The front axle of a mower rocks 8 degrees each way on this shaft and slides back 10 mm with it in a collision. Take the axle's rear face as datum. A bulkhead in the axle holds the shaft's front end, centred 20.5 mm ahead; a 4 mm flange is welded on from 0 to 4 mm behind. The shaft runs in two plain bushes of 18 mm bore and 10 mm length, centred 19 and 119 mm behind when the axle is forward.

A collar sits from 70 to 84 mm. Two set screws with 4 mm points hold it at 77 mm, 40 degrees to either side of the top. Two 4 mm electric leads must pass through lengthwise, threaded in one after the other with their plugs on. A blow brings a bending moment of 55 Nm about the vertical. Damp surroundings, 4,000 a year.

Because leads run through it, the shaft is a tube, and bending sets its wall. At 18 mm outside and 12 mm inside the section modulus is about 453 mm³, so 55 Nm gives 121 MPa. With the same bore, 16 mm outside would see 200 MPa, close to the yield of annealed 304. The bore needs at least 8 mm for the two leads side by side; 12 mm also leaves room for a grommet, and lets the second plug pass beside the first lead if it is no more than 8 mm across its corners.

Stainless 304 tube comes near its final size. It is sawn to 148 mm and ground to 17.94 mm, 0.06 mm under the bushes' bore, so that it both turns and slides. From the datum it reaches 23 mm forward, through the bulkhead, and 125 mm back, 1 mm beyond the rear bush.

Two 4.1 mm holes through the wall take the collar screws' points, so a blow does not rely on friction. They lie where the moment has fallen to 23 Nm. Both ends are chamfered by 0.5 mm inside and out, for the bushes' and the leads' sake.

The part in OpenSCAD (millimetres):

```openscad
// Beam shaft. The beam is the front axle: z = 0 is its rear face, +z points to the rear and -x up.

$fn = 96;

RUNNING_PLAY = 0.06;  // shafts in plain bushes
SHAFT_D = 18;
SHAFT_BORE = 12;
TUB_PAD_X = -354;
BEAM_PAD_X = -386;
BEARER_L = 38;
COLLAR_L = 14;
PILLOW_X = -274;
PILLOW_L = 12;
SHAFT_L = PILLOW_X + PILLOW_L + 1 - BEAM_PAD_X;
SHAFT_PILOT = 23;
SHAFT_CHAMFER = 0.5;

// the collar screws' points enter holes in the shaft
DOG = 4;
DOG_ANGLES = [140, 220];
COLLAR_Z = TUB_PAD_X + BEARER_L - BEAM_PAD_X;

// A place whose own z points away from the axis.
module radial(angle, z, r = 0) {
    translate([0, 0, z])
        rotate([0, 0, angle])
            rotate([0, 90, 0])
                translate([0, 0, r])
                    children();
}

// A round tube from z0 to z1, with all four of its rims chamfered by c.
module tube(d, bore, z0, z1, c) {
    ro = d / 2;
    ri = bore / 2;
    rotate_extrude()
        polygon([
            [ri + c, z0], [ro - c, z0],
            [ro, z0 + c], [ro, z1 - c],
            [ro - c, z1], [ri + c, z1],
            [ri, z1 - c], [ri, z0 + c]
        ]);
}

difference() {
    tube(SHAFT_D - RUNNING_PLAY, SHAFT_BORE, -SHAFT_PILOT, SHAFT_L, SHAFT_CHAMFER);
    for (angle = DOG_ANGLES)
        radial(angle, COLLAR_Z + COLLAR_L / 2)
            cylinder(d = DOG + 0.1, h = SHAFT_D);
}
```
